- Job: close the blind end of an air cylinder and hold its end cushion.
- Datum: bore axis; z = 0 where the barrel's end seats, outward positive; mm.
- Barrel 50 bore, 53 outside, with a 2 long lead-in; sealed by an O-ring 47 x 1.5.
- Mounting face at z = 40, at most 65 square, with a 40 d11 pilot 4 high.
- Four M8 tie rods on a 46.5 square; their nuts, 12.4 x 28, end flush with the face.
- G1/4 port on top at z = 12, thread 12 deep, open to the cavity.
- Cushion seal 35.6 x 4.2, lifting 0.6, heel at z = 5.
- Cushion boss, up to 26.6 across, reaches z = 25.4; a 17 hexagon behind it reaches z = 32.2.
- Piston buffer, 43 across, stops at z = -1.3.
- 12 bar inside; 14 kN clamping at 80 °C. Low mass matters.
- Volume: 20,000 a year.

A solid block would be heavy and would shrink unevenly. Nothing uses the back apart from the pilot and the corners, so I core it out from there. What stays is a tube round the cavity, an outer skin and eight ribs, 2.5 mm thick at their outer ends. These walls suit pressure die casting in A380, and the volume carries the die.

The port sits 7 mm off centre, between two upright ribs, with 2.5 mm between its thread and the pocket behind it. The ribs' ends carry the turned pilot, 39.85 mm across.

Only 0.5 mm of stock is left for machining. The casting's top is drawn without it: its draft leaves 0.4 mm to mill at the barrel's side and nothing at the mounting face, so the die must add the 0.5 mm there. The cavity is bored 28 mm wide to z = 28, just past the boss's reach. Beyond that only the hexagon enters, so the cast surface stays. A 4.5 mm wall closes it. Eight dimples in the well's floor core out the roots of the ribs.

The part in FreeCAD (millimetres):

```python
"""Rear cap."""

import FreeCAD as App
import Part
from FreeCAD import Vector
from math import acos, atan2, cos, hypot, pi, radians, sin, sqrt, tan

BORE = 50
BODY_L = 249  # between the mounting faces
BASE_L = 106  # ISO 15552 L8: what the body measures beyond its stroke
STROKE = BODY_L - BASE_L
BARREL_D = 53
BARREL_LEAD = 2  # its mouth is wider than the fitted O-rings and U-cups
BREAK = 0.3  # broken edges
CAP_W = 64  # ISO 15552 E, 65 at most
CAP_L = 40
TOP_H = 31.5  # the flat top, above the axis
CAP_CORNER_R = 8
CAP_EDGE = 1.4  # what facing leaves of the cast edge's radius
SCOOP_W = 22  # at the flank's arc; its sides open at 45 degrees
SCOOP_R = 1.5
LOBE_R = 4
DRAFT = 1.5  # outside faces
TOP_DRAFT = 0.6  # of the two corners beside the top, which is milled square to the axis
CORE_DRAFT = 2.5  # cored holes and dimples
CAST_R = 1.5  # inside corners of cores
FRONT_STOCK, REAR_STOCK = 1.2, 0.5  # the second lies on the faces that are turned or bored; the milled top needs it too, but is drawn with its draft alone; the first is the cuts' overrun
MARK_D, MARK_DEPTH = 4.5, 0.3  # ejector marks
MARK_X, MARK_Y = 12.5, 27
BOLT_SQUARE = 46.5  # ISO 15552 TG
TIE_HOLE_D = 10  # cored, at its mouth
RECESS_D = 13
RECESS_DEPTH = 28
RECESS_CHAMFER = 0.4
PORT_D = 13.16
PORT_DRILL = 11.8
PORT_DEPTH, PORT_DRILL_DEPTH = 12, 14.1  # ISO 1179-1
PORT_SINK_D = 14.2
PORT_FROM_FACE = 28
PORT_OFFSET = 7
PASSAGE_D, PASSAGE_END = 10, 7  # from the port into the cavity; its full diameter ends this far above the axis
PILOT_D = 39.85  # ISO 15552 B and BA, 40 d11
PILOT_CHAMFER = 0.5
ROOT_R = 0.5  # at the foot of the pilot
SPIGOT_D, SPIGOT_L = BORE - 0.15, 5
WELL_D = 44.6  # inside the spigot: the piston's end enters it, and the buffer stops on its floor
RING_GROOVE_D, RING_GROOVE_W = 47.7, 2  # it begins where the barrel's lead-in ends
CAVITY_D = 28  # bored close round the cushion boss, so that the cushion seal's heel is backed
MOUTH_D, MOUTH_L = 32.6, 1.5
CUSHION_GROOVE_D, CUSHION_GROOVE_W = 36, 4.8
REAR_PILOT_L = 4  # ISO 15552 VA
REAR_BORE_END = 28  # from the barrel's seat; beyond it the cavity is as cast
REAR_WALL = 4.5  # closes the cavity
TUBE_D, SKIN_D, TOP_SKIN = 33.6, 46, 3  # round the pockets, at their mouths
RIBS, RIB_PITCH, RIB_T = 5, 45, 2.5  # radial, and three upright ones under the top; their ends carry the pilot's diameter
TOP_POCKETS_W, RECESS_WALL = 42, 2.5  # under the flat top, and round the nuts beside them
UPRIGHT_PITCH = 13.5  # the port lies between two of the upright ribs
POCKET_FLOOR = 6.8  # from the barrel's seat
POCKET_DRAFT, POCKET_R, POCKET_FLOOR_R = 1.5, 2.1, 0.8
DIMPLES, DIMPLE_L, DIMPLE_W, DIMPLE_DEPTH, DIMPLE_CIRCLE_D = 8, 8, 2.4, 2.5, 41  # core out the roots of the ribs
PORT_WALL = 2.5  # between the thread and the pocket behind it
RIM_T = 1.2
CUP_GROOVE_W = 3.7
PISTON_LAND = 0.9
BAND_W = 5.6
BAND_GROOVE_W = BAND_W + 0.2
BUFFER_H = 3
BARREL_L = BODY_L - 2 * CAP_L
REAR_FLOOR = CAP_L + REAR_PILOT_L - REAR_WALL
PORT_Z = CAP_L - PORT_FROM_FACE
PORT = App.Placement(Vector(PORT_OFFSET, TOP_H, PORT_Z), App.Rotation(Vector(1, 0, 0), -90))
CUP_GROOVE_Z = BAND_GROOVE_W / 2 + PISTON_LAND
PISTON_BODY_L = 2 * (CUP_GROOVE_Z + CUP_GROOVE_W + RIM_T)
STOP_Z = BUFFER_H - (BARREL_L - STROKE - PISTON_BODY_L) / 2  # the well's floor, from the barrel's seat
SEAT_Z = STOP_Z + MOUTH_L + CUSHION_GROOVE_W  # where the cushion seal's heel bears
CORNERS = [(x * BOLT_SQUARE / 2, y * BOLT_SQUARE / 2) for x, y in ((1, 1), (-1, 1), (-1, -1), (1, -1))]
ORIGIN, AXIS = Vector(0, 0, 0), Vector(0, 0, 1)


def rise(length, angle):
    """What a face that leans by this angle gains over this length."""
    return length * tan(radians(angle))


def leg(hypotenuse, other):
    """The other leg of a right triangle."""
    return sqrt(hypotenuse**2 - other**2)


def half_section(*points):
    """A closed outline of (radius, z), revolved about Z."""
    corners = [Vector(r, 0, z) for r, z in points]
    return Part.Face(Part.makePolygon(corners + corners[:1])).revolve(ORIGIN, AXIS, 360)


def outline(arcs, z, inset=0):
    """A closed wire at z, through arcs of (x, y, radius) and the lines that touch them.

    It runs counterclockwise; an arc that bulges into the outline has a negative radius.
    """
    following = arcs[1:] + arcs[:1]
    normals = []  # where each arc passes into the next
    for (x1, y1, r1), (x2, y2, r2) in zip(arcs, following):
        ratio = (r1 - r2) / hypot(x2 - x1, y2 - y1)
        if abs(ratio) > 1 - 1e-9:  # the arcs touch, with no line between them
            ratio = round(ratio)
        normals.append(atan2(y2 - y1, x2 - x1) - acos(ratio))

    def point(arc, angle):
        x, y, r = arc
        return Vector(x + (r - inset) * cos(angle), y + (r - inset) * sin(angle), z)

    edges = []
    for i, arc in enumerate(arcs):
        start, end = normals[i - 1], normals[i]
        sweep = (end - start) % (2 * pi) if arc[2] > 0 else -((start - end) % (2 * pi))
        last, after = point(arc, end), point(following[i], end)
        edges.append(Part.Arc(point(arc, start), point(arc, start + sweep / 2), last).toShape())
        if last.distanceToPoint(after) > 1e-6:
            edges.append(Part.LineSegment(last, after).toShape())
    return Part.Wire(edges)


def core(arcs, z, depth, draft):
    """A drafted core with a rounded floor: its outline is given at z; depth is signed."""
    solid = Part.makeLoft([outline(arcs, z), outline(arcs, z + depth, rise(abs(depth), draft))], True, True)
    floor = [e for e in solid.Edges if abs(e.CenterOfMass.z - z - depth) < 1e-3]
    return solid.makeFillet(POCKET_FLOOR_R, floor)


def cap_outline(z):
    """The cap's section: a rounded square, scooped on three sides down to the barrel. It leans in from the barrel's side."""
    lean, crown = rise(z, DRAFT), rise(CAP_L - z, TOP_DRAFT)
    apex = (sqrt(BARREL_D**2 - SCOOP_W**2) - SCOOP_W) / 2
    # Centres of the scoop's inner corners and of the lobes beside it
    difference = apex + SCOOP_R * sqrt(2)
    total = sqrt(2 * (BARREL_D / 2 + SCOOP_R) ** 2 - difference**2)
    scoop_x, scoop_y = (total + difference) / 2, (total - difference) / 2
    lobe_x = CAP_W / 2 - LOBE_R
    lobe_y = lobe_x - apex + LOBE_R * sqrt(2)
    side = [
        (lobe_x, -lobe_y, LOBE_R),
        (scoop_x, -scoop_y, -SCOOP_R),
        (0, 0, BARREL_D / 2),
        (scoop_x, scoop_y, -SCOOP_R),
        (lobe_x, lobe_y, LOBE_R),
    ]
    corner = CAP_W / 2 - CAP_CORNER_R
    upper = TOP_H + crown + lean - CAP_CORNER_R
    arcs = side + [(corner, upper, CAP_CORNER_R), (-corner, upper, CAP_CORNER_R)]
    arcs += [(-x, -y, r) for x, y, r in side] + [(-corner, -corner, CAP_CORNER_R)]
    arcs += [(y, -x, r) for x, y, r in side] + [(corner, -corner, CAP_CORNER_R)]
    return outline(arcs, z, lean)


def cap_block():
    """The casting without its pockets and dimples. The barrel seats on z = 0, the mounting face is at CAP_L, and the port looks along +Y."""
    block = Part.makeLoft([cap_outline(-REAR_STOCK), cap_outline(CAP_L + REAR_STOCK)], True, True)
    block = block.makeFillet(CAP_EDGE + REAR_STOCK, [e for e in block.Edges if e.CenterOfMass.z > CAP_L])
    # Barrel spigot
    spigot = Part.makeCylinder(SPIGOT_D / 2 + REAR_STOCK, SPIGOT_L + REAR_STOCK, Vector(0, 0, -SPIGOT_L - REAR_STOCK))
    # Pilot
    pilot = Part.makeCylinder(PILOT_D / 2 + REAR_STOCK, REAR_PILOT_L + REAR_STOCK, Vector(0, 0, CAP_L))
    block = block.fuse([spigot, pilot])
    # Cored holes for the tie rods
    depth = CAP_L - RECESS_DEPTH + 2 * REAR_STOCK
    holes = [Part.makeCone(TIE_HOLE_D / 2, TIE_HOLE_D / 2 - rise(depth, CORE_DRAFT), depth, Vector(x, y, -REAR_STOCK))
             for x, y in CORNERS]
    # Ejector marks
    depth = REAR_STOCK + MARK_DEPTH
    marks = [Part.makeCone(MARK_D / 2, MARK_D / 2 - rise(depth, CORE_DRAFT), depth, Vector(x, MARK_Y, -REAR_STOCK))
             for x in (MARK_X, -MARK_X)]
    return block.cut(holes + marks)


def rear_pockets():
    """Pockets between tube, skin and ribs."""
    mouth = CAP_L + REAR_PILOT_L + REAR_STOCK
    tube, skin = (0, 0, -TUBE_D / 2), (0, 0, SKIN_D / 2)
    # Distances of the corners' centres from the axis and from the middle of a rib
    inner, outer = TUBE_D / 2 + POCKET_R, SKIN_D / 2 - POCKET_R
    beside = RIB_T / 2 + POCKET_R
    near, far = (leg(inner, beside), beside, POCKET_R), (leg(outer, beside), beside, POCKET_R)

    def flip(arc):
        """To the next radial rib."""
        x, y, r = arc
        c, s = cos(radians(RIB_PITCH)), sin(radians(RIB_PITCH))
        return (x * c + y * s, x * s - y * c, r)

    def pocket(arcs, floor):
        return core(arcs, mouth, floor - mouth, POCKET_DRAFT)

    radial = [near, far, skin, flip(far), flip(near), tube]

    right, ceiling = UPRIGHT_PITCH - beside, TOP_H - TOP_SKIN - POCKET_R
    upright = [
        (right, leg(inner, right), POCKET_R),
        (right, ceiling, POCKET_R),
        (beside, ceiling, POCKET_R),
        (beside, leg(inner, beside), POCKET_R),
        tube,
    ]

    nut, wall = BOLT_SQUARE / 2, RECESS_D / 2 + RECESS_WALL
    flank, left = TOP_POCKETS_W / 2, UPRIGHT_PITCH + beside
    under_nut = [
        near,
        far,
        skin,
        (flank + POCKET_R, leg(SKIN_D / 2 + POCKET_R, flank + POCKET_R), -POCKET_R),
        (flank - POCKET_R, nut - leg(wall + POCKET_R, nut - flank + POCKET_R), POCKET_R),
        (nut, nut, -wall),
        (left, nut - leg(wall + POCKET_R, nut - left), POCKET_R),
        (left, leg(inner, left), POCKET_R),
        tube,
    ]

    behind_port = pocket(upright, PORT_Z + PORT_D / 2 + PORT_WALL)
    beside_port = pocket(under_nut, POCKET_FLOOR)
    across = Vector(1, 0, 0)
    pockets = [behind_port, pocket(upright, POCKET_FLOOR).mirror(ORIGIN, across),
               beside_port, beside_port.mirror(ORIGIN, across)]
    lower = pocket(radial, POCKET_FLOOR)
    return pockets + [lower.rotated(ORIGIN, AXIS, 180 + i * RIB_PITCH) for i in range(RIBS - 1)]


def turned_face():
    """What the lathe takes off the outer end: round the pilot, and over the mounting face."""
    top, r = CAP_L + REAR_PILOT_L, PILOT_D / 2
    bend = ROOT_R * (1 - 1 / sqrt(2))
    start, end = Vector(r, 0, CAP_L + ROOT_R), Vector(r + ROOT_R, 0, CAP_L)
    root = Part.Arc(start, Vector(r + bend, 0, CAP_L + bend), end).toShape()
    sides = Part.makePolygon([
        end,
        Vector(CAP_W, 0, CAP_L),
        Vector(CAP_W, 0, top + FRONT_STOCK),
        Vector(0, 0, top + FRONT_STOCK),
        Vector(0, 0, top),
        Vector(r - PILOT_CHAMFER, 0, top),
        Vector(r, 0, top - PILOT_CHAMFER),
        start,
    ])
    turned = Part.Face(Part.Wire(sides.Edges + [root])).revolve(ORIGIN, AXIS, 360)
    return turned.rotated(ORIGIN, AXIS, RIB_PITCH / 2)  # the seam falls in a pocket, not on a rib


def machined_cap(casting, bore_end):
    """All cuts but those on the pilot and the mounting face."""
    face, groove = -SPIGOT_L, STOP_Z + MOUTH_L
    # Barrel seat, spigot and its face
    cap = casting.cut(half_section(
        (CAP_W, 0), (SPIGOT_D / 2, 0), (SPIGOT_D / 2, face + BREAK), (SPIGOT_D / 2 - BREAK, face),
        (0, face), (0, face - FRONT_STOCK), (CAP_W, face - FRONT_STOCK)))
    ring_z = -BARREL_LEAD - RING_GROOVE_W
    cap = cap.cut(half_section(
        (RING_GROOVE_D / 2, ring_z), (BORE / 2, ring_z),
        (BORE / 2, ring_z + RING_GROOVE_W), (RING_GROOVE_D / 2, ring_z + RING_GROOVE_W)))
    # Well, mouth, groove for the cushion seal, and cavity
    cap = cap.cut(half_section(
        (0, face), (WELL_D / 2 + BREAK, face), (WELL_D / 2, face + BREAK), (WELL_D / 2, STOP_Z),
        (MOUTH_D / 2 + BREAK, STOP_Z), (MOUTH_D / 2, STOP_Z + BREAK), (MOUTH_D / 2, groove),
        (CUSHION_GROOVE_D / 2, groove), (CUSHION_GROOVE_D / 2, SEAT_Z),
        (CAVITY_D / 2 + BREAK, SEAT_Z), (CAVITY_D / 2, SEAT_Z + BREAK), (CAVITY_D / 2, bore_end), (0, bore_end)))
    # The cavity's end, as cast
    depth = REAR_FLOOR + REAR_STOCK - SEAT_Z
    mouth_r = CAVITY_D / 2 - REAR_STOCK
    cavity = Part.makeCone(mouth_r, mouth_r - rise(depth, DRAFT), depth, Vector(0, 0, SEAT_Z - REAR_STOCK))
    cavity = cavity.makeFillet(CAST_R, [e for e in cavity.Edges if e.CenterOfMass.z > REAR_FLOOR - 1])
    cap = cap.cut(cavity)
    # Dimples in the well's floor
    end = (DIMPLE_L - DIMPLE_W) / 2
    slot = [(DIMPLE_CIRCLE_D / 2, -end, DIMPLE_W / 2), (DIMPLE_CIRCLE_D / 2, end, DIMPLE_W / 2)]
    dimple = core(slot, STOP_Z - DIMPLE_DEPTH, 2 * DIMPLE_DEPTH, CORE_DRAFT)
    cap = cap.cut([dimple.rotated(ORIGIN, AXIS, i * 360 / DIMPLES) for i in range(DIMPLES)])
    # Recesses for the collar nuts
    recess = half_section(
        (0, CAP_L - RECESS_DEPTH), (RECESS_D / 2, CAP_L - RECESS_DEPTH), (RECESS_D / 2, CAP_L - RECESS_CHAMFER),
        (RECESS_D / 2 + RECESS_CHAMFER + FRONT_STOCK, CAP_L + FRONT_STOCK), (0, CAP_L + FRONT_STOCK))
    cap = cap.cut([recess.translated(Vector(x, y, 0)) for x, y in CORNERS])
    # The top, milled square to the axis
    cap = cap.cut(Part.makeBox(CAP_W, CAP_W, 2 * CAP_L, Vector(-CAP_W / 2, TOP_H, -CAP_L / 2)))
    # G1/4 port, drilled on into the cavity
    port = half_section(
        (0, PASSAGE_END - TOP_H), (PASSAGE_D / 2, PASSAGE_END - TOP_H), (PASSAGE_D / 2, -PORT_DRILL_DEPTH),
        (PORT_DRILL / 2, -PORT_DRILL_DEPTH), (PORT_DRILL / 2, -PORT_DEPTH), (PORT_D / 2, -PORT_DEPTH),
        (PORT_D / 2, (PORT_D - PORT_SINK_D) / 2), (PORT_SINK_D / 2 + FRONT_STOCK, FRONT_STOCK), (0, FRONT_STOCK))
    return cap.cut(port.transformed(PORT.toMatrix()))


casting = cap_block().cut(rear_pockets())
cap = machined_cap(casting, REAR_BORE_END)
# Pilot and mounting face
cap = cap.cut(turned_face())

result = cap
Part.show(result)
```
